A grinder's motor stands on this part, which swivels 268 degrees on the end of an arm and is then clamped by hand. From the swivel axis and the arm's 100 mm joint face, the motor's soles lie 25 mm up and cover 107 x 118 mm, with 7 mm holes 40 mm toward the wheel and 50 mm away from it, 52 mm to each side; the arm has a 40 mm socket 5.5 mm deep, a 6 mm stop pin 35 mm from the axis and 5 mm proud, and an M12 clamp lever from below, and a degree scale 8 mm wide, 0.76 mm thick and 100 mm outside wraps the joint. The wheel hood's bracket pivots on an M12 screw in the edge toward the wheel, 17 mm up and 39 mm to the left as one looks toward the wheel. The motor's conduit is clipped to both side edges: on the left by a saddle clip with two M5 screws, 20 mm up, 13 mm toward the wheel and 19 mm away from it, and on the right by a P-clip with an M6 screw, 18 mm up and 37 mm away from the wheel. The wheel's rim pushes with 60 N at 158 mm above the joint, and 300 are made a year.

The plate has to stay flat on its joint under 60 x 0.158 = 9.5 N·m. A round boss 98.4 mm across bears on the arm, so about 9.5 / 0.049 = 190 N of clamping holds it down, which is little for an M12 lever. The lever screws into the plate's centre.

The boss is 9 mm high and gives the 8 mm scale its seat. Below it a 39.96 mm spigot centres the joint. A groove 6 mm deep runs 268 degrees round the face, and its ends meet the arm's pin.

The plate itself is 115 x 118 mm, to carry the motor's feet, and 16 mm thick. The hood's M12 thread in its edge then has 2 mm of iron above and below; a 12 mm plate could not hold it. The motor's M6 bolts are sunk into the underside.

Sand casting makes plate and boss in one piece, which is then milled all over.

The part in OpenSCAD (millimetres):

```openscad
// Motor plate. Its swivel face is z = 0.

$fn = 96;
eps = 0.01;

X = [1, 0, 0];
Y = [0, 1, 0];
Z = [0, 0, 1];
FIT = 0.04;  // running clearance, off the shaft
EDGE_BREAK = 0.5;
PITCH = [[5, 0.8], [6, 1], [12, 1.75]];
CORE = [[5, 4.2], [6, 5], [12, 10.2]];
CLEARANCE = 6.6;  // M6
COUNTERBORE = 11;  // M6
RING_D = 100;
SPIGOT_D = 40;
SPIGOT_H = 5;
SCALE_T = 0.76;
TILT_PIN_R = 35;
TILT_GROOVE = [6.35, 6];
SWIVEL_Z = 256;
MOTOR_PLATE_X = [-55, 60];
MOTOR_PLATE_W = 118;
MOTOR_PLATE_Z = [265, 281];
SWIVEL_RANGE = [-60, 208];  // more than end for end; a pin stops it before the wheel meets the arm or the guard the column
FOOT_SINK = 8;
FOOT_HOLES = [for (x = [-40, 50], y = [-52, 52]) [x, y]];
CLIP_X = 3;
CLIP_Z = 276;
CLIP_HOLES = [-16, 16];
PLATE_CLIP_AT = [37, MOTOR_PLATE_W / 2, 274];
PLATE_CLIP_TAP = 12;
BRACKET_PIVOT = [-39, 273];

function mid(span) = (span[0] + span[1]) / 2;
function length(span) = span[1] - span[0];
function band_seat(d) = d / 2 - SCALE_T - 0.03;

// Points of an arc, without its last one.
function arc(r, from, to, n, at = [0, 0]) =
    [for (i = [0 : n - 1]) let (a = from + (to - from) * i / n) at + r * [cos(a), sin(a)]];

SWIVEL_GROOVE = [90 - SWIVEL_RANGE[1], 90 - SWIVEL_RANGE[0]];
low = MOTOR_PLATE_Z[0] - SWIVEL_Z;
top = MOTOR_PLATE_Z[1] - SWIVEL_Z;

// Holes from places on a face, their depth along way.
module drill(d, places, way, depth) {
    for (at = places)
        translate(at)
            rotate([0, acos(way[2]), atan2(way[1], way[0])])
                translate([0, 0, -eps])
                    cylinder(d = d, h = depth + eps);
}

// Blind threads, with two pitches of core hole under them.
module tap(d, places, way, depth) {
    drill(d, places, way, depth);
    drill(lookup(d, CORE), places, way, depth + 2 * lookup(d, PITCH));
}

module counterbore(places, way, sink, through) {
    drill(CLEARANCE, places, way, through + eps);
    drill(COUNTERBORE, places, way, sink);
}

module rounded(size, radius) {
    offset(r = radius)
        square([size[0] - 2 * radius, size[1] - 2 * radius], center = true);
}

// A rounded block with its top and bottom edges broken.
module block(size, radius, height) {
    hull() {
        translate([0, 0, EDGE_BREAK])
            linear_extrude(height - 2 * EDGE_BREAK)
                rounded(size, radius);
        linear_extrude(height)
            rounded([size[0] - 2 * EDGE_BREAK, size[1] - 2 * EDGE_BREAK], radius - EDGE_BREAK);
    }
}

// A round-ended groove between two angles.
module arc_slot(radius, width, angles, depth) {
    a = angles[0];
    b = angles[1];
    translate([0, 0, -eps])
        linear_extrude(depth + eps)
            polygon(concat(
                arc(radius + width / 2, a, b, 144),
                arc(width / 2, b, b + 180, 48, radius * [cos(b), sin(b)]),
                arc(radius - width / 2, b, a, 144),
                arc(width / 2, a + 180, a + 360, 48, radius * [cos(a), sin(a)])
            ));
}

difference() {
    union() {
        translate([mid(MOTOR_PLATE_X), 0, low])
            block([length(MOTOR_PLATE_X), MOTOR_PLATE_W], 2, top - low);
        cylinder(r = band_seat(RING_D), h = low + eps, $fn = 192);
        translate([0, 0, -SPIGOT_H])
            cylinder(d = SPIGOT_D - FIT, h = SPIGOT_H + eps);
    }
    translate([0, 0, -SPIGOT_H - eps])
        cylinder(r = 6, h = SPIGOT_H + top + 2 * eps);
    arc_slot(TILT_PIN_R, TILT_GROOVE[0], SWIVEL_GROOVE, TILT_GROOVE[1]);  // for the stop pin
    counterbore([for (at = FOOT_HOLES) [at[0], at[1], low]], Z, FOOT_SINK, top - low);
    tap(12, [[MOTOR_PLATE_X[0], BRACKET_PIVOT[0], BRACKET_PIVOT[1] - SWIVEL_Z]], X, 21);
    tap(5, [for (x = CLIP_HOLES) [CLIP_X + x, -MOTOR_PLATE_W / 2, CLIP_Z - SWIVEL_Z]], Y, 11);
    tap(6, [PLATE_CLIP_AT - Z * SWIVEL_Z], -Y, PLATE_CLIP_TAP);
}
```
